This shaft stands still in a ceiling fan, and the motor turns round it. Heights from the stator's middle, up is plus.

- Stator: bore 22 mm, from −10 to +10, pressed on from above.
- Bearings 17 × 40 × 12 mm: the upper from +19 to +31, carrying the rotor's weight down on the shaft; the lower from −29.5 to −17.5.
- Top: a tray rests at +36.5. Above it a coupling with an M14×1.5 thread holds the whole fan. A cone-point screw in the coupling, at +58, must stop any unscrewing.
- Bottom: a plate 2.5 mm thick bears up against −36, held by an M12×1 nut and kept from turning.
- Leads: six of 1.6 mm and one of 1.9 mm enter at the top. Four leave sideways near +14.5; three go on through the bottom. Bushes with 0.6 mm walls line the openings.

Load 325 N, torque 1.5 N m. 30,000 yearly.

Seven leads make a bundle of about 5.1 mm, so the upper bore is 8 mm, bushed to 6.8. Carried right through, 8 mm would leave only 1 mm of metal behind the flat that keys the lower plate. Below the stator's exit hole the bore therefore steps down to 6.5 mm for the last three leads.

Diameters fall from a 24 mm collar toward both ends, so stator and bearings slide on from their own sides. The stator sits against the collar with 0.05 mm of press; the upper bearing rests on a 21.8 mm shoulder.

The lock screw's cone stands in a groove cut across the M14 thread. If the shaft starts to unscrew, the thread above the groove meets the cone. The groove leaves a 1.9 mm wall, 59 mm² in all: 325 N makes 5.5 MPa.

Free-cutting steel suits the turning, cross-drilling and milling; journals and stator seat are ground.

CAD program (CadQuery, mm):

```python
"""Shaft. The leads run inside it past the bearings; four come out sideways between these, to the stator."""

from math import radians, tan
import cadquery as cq

TRAY_Z = 188
ROOT_Z = 122
STACK = 20
BEARING_BORE = 17
BEARING_W = 12
ROOT_FLOOR = 3.5
MOTOR_Z = ROOT_Z + ROOT_FLOOR
SHOULDER = 16
BEARING_FLOOR = -5
CORE_Z = MOTOR_Z + SHOULDER + STACK / 2
BEARING_Z = STACK / 2 + SHOULDER - BEARING_FLOOR - BEARING_W
WAVE_H = 1.5  # the upper bearing carries the rotor; the lower one floats on a wave washer
LOW_BEARING_Z = WAVE_H - BEARING_Z
STATOR_BORE = 22
JOURNAL_D, STATOR_SEAT = BEARING_BORE + 0.01, STATOR_BORE + 0.05  # m5 and u6
COLLAR_D, NECK_D, SHANK_D = 24, 21.8, 16.8
TOP_BORE, LOW_BORE, BORE_STEP = 8, 6.5, 1.5
TOP_THREAD = 14
TOP_LENGTH = 26
TOP_RELIEF = 11.8
TOP_SPIGOT = 0.7
LOW_THREAD = 12
LOW_LENGTH = 13
LOW_RELIEF = 10.5
SPIGOT = 2
LOW_FLAT = 5
TOP_SHOULDER, LOW_SHOULDER = TRAY_Z - CORE_Z, -36
STATOR_HOLE = (6.5, 14.5)  # for the leads: diameter and height
LOCK_NECK_D, LOCK_NECK_Z, LOCK_NECK_W = TOP_RELIEF, 20, 2

NECK_FOOT = TOP_SHOULDER + LOCK_NECK_Z
TOP_END = [(TOP_THREAD - 2, TOP_SHOULDER + TOP_LENGTH), (TOP_THREAD, TOP_SHOULDER + TOP_LENGTH - 1),
           (TOP_THREAD, TOP_SHOULDER), (SHANK_D, TOP_SHOULDER), (SHANK_D, BEARING_Z + BEARING_W + 1), (JOURNAL_D, BEARING_Z + BEARING_W), (JOURNAL_D, BEARING_Z),
           (NECK_D, BEARING_Z), (NECK_D, STACK / 2 + 1), (STATOR_SEAT, STACK / 2), (STATOR_SEAT, -STACK / 2), (COLLAR_D, -STACK / 2)]
LOW_END = [(LOW_RELIEF, LOW_SHOULDER - LOW_LENGTH), (LOW_THREAD, LOW_SHOULDER - LOW_LENGTH + 0.75), (LOW_THREAD, LOW_SHOULDER), (SHANK_D, LOW_SHOULDER),
           (SHANK_D, LOW_BEARING_Z - BEARING_W - 1), (JOURNAL_D, LOW_BEARING_Z - BEARING_W), (JOURNAL_D, LOW_BEARING_Z), (COLLAR_D, LOW_BEARING_Z)]
TOP_RELIEFS = [(21.4, -STACK / 2, 2), (16.4, BEARING_Z, 2), (TOP_RELIEF, TOP_SHOULDER + TOP_SPIGOT, 3)]
LOW_RELIEFS = [(LOW_RELIEF, LOW_SHOULDER - SPIGOT, -2), (16.4, LOW_BEARING_Z, -2)]

bore = [(TOP_BORE, TOP_END[0][1]), (TOP_BORE, BORE_STEP), (LOW_BORE, BORE_STEP - (TOP_BORE - LOW_BORE) / 2 * tan(radians(20))), (LOW_BORE, LOW_END[0][1])]
shaft = (
    cq.Workplane("XZ")
    .polyline([(d / 2, z) for d, z in [*LOW_END, *TOP_END[::-1], *bore]])
    .close()
    .revolve(360, (0, 0, 0), (0, 1, 0))
)
for d, z, width in TOP_RELIEFS + LOW_RELIEFS:
    shaft = shaft.cut(cq.Workplane("XY", origin=(0, 0, z)).circle(COLLAR_D).circle(d / 2).extrude(width))

lock_neck = (
    cq.Workplane("XZ")
    .polyline([
        (LOCK_NECK_D / 2, NECK_FOOT),
        (LOCK_NECK_D / 2 + 2, NECK_FOOT - 2),
        (LOCK_NECK_D / 2 + 2, NECK_FOOT + LOCK_NECK_W + 2),
        (LOCK_NECK_D / 2, NECK_FOOT + LOCK_NECK_W),
    ])
    .close()
    .revolve(360, (0, 0, 0), (0, 1, 0))
)
shaft = shaft.cut(lock_neck)

shaft = shaft.cut(
    cq.Workplane("YZ", origin=(0, 0, STATOR_HOLE[1])).circle(STATOR_HOLE[0] / 2).extrude(COLLAR_D / 2)
)

# The flat that keys the adapter plate
shaft = shaft.cut(
    cq.Workplane("XY", origin=(LOW_FLAT, 0, LOW_SHOULDER - LOW_LENGTH))
    .box(LOW_THREAD, LOW_THREAD, LOW_LENGTH, centered=(False, True, False))
)

result = shaft
```
